Film runs over free-turning tubes, each on a fixed 12 mm rod between two plates. There is a 7 mm gap between each end of the rod and the plate, and this part fills it. An M6 screw passes through the plate and the part into the rod's end and clamps all three with about 6 kN. A bearing cone with a 12.2 mm bore slides on the rod and ends 0.3 mm short of the rod's end; the part must also keep it from sliding off. Side load from the film is up to 100 N. The yearly need is 1,200 pieces.

A plain ring does all of this. It is turned from 6061-T6 bar: drill, chamfer, part off.

The length is 7 mm, to fill the gap. The 6.6 mm bore clears the screw. The outside is 18 mm, larger than the cone's 12.2 mm bore, so the ring's face retains the cone, while the 0.3 mm gap keeps the clamping force on the rod alone.

With 0.5 mm chamfers, the ring bears on the rod's end between 7.6 and 12 mm diameter, which is 68 mm². The 6 kN of the screw gives 89 N/mm² there, well within this alloy. Friction from that clamping force holds the 100 N side load, so the screw isn't loaded across.

The model, in CadQuery:

```python
"""Idler spacer."""

import cadquery as cq

CLEAR = {3: 3.4, 4: 4.5, 5: 5.5, 6: 6.6, 8: 9, 10: 11, 12: 13.5}  # ISO 273 medium clearance holes
LEAD_IN = 0.5
ARM_GAP = 7

bore = CLEAR[6]
d = 18
length = ARM_GAP

sleeve = (
    cq.Workplane("XY")
    .circle(d / 2)
    .circle(bore / 2)
    .extrude(length)
    .faces("|Z")
    .edges()
    .chamfer(LEAD_IN)
)

result = sleeve
```
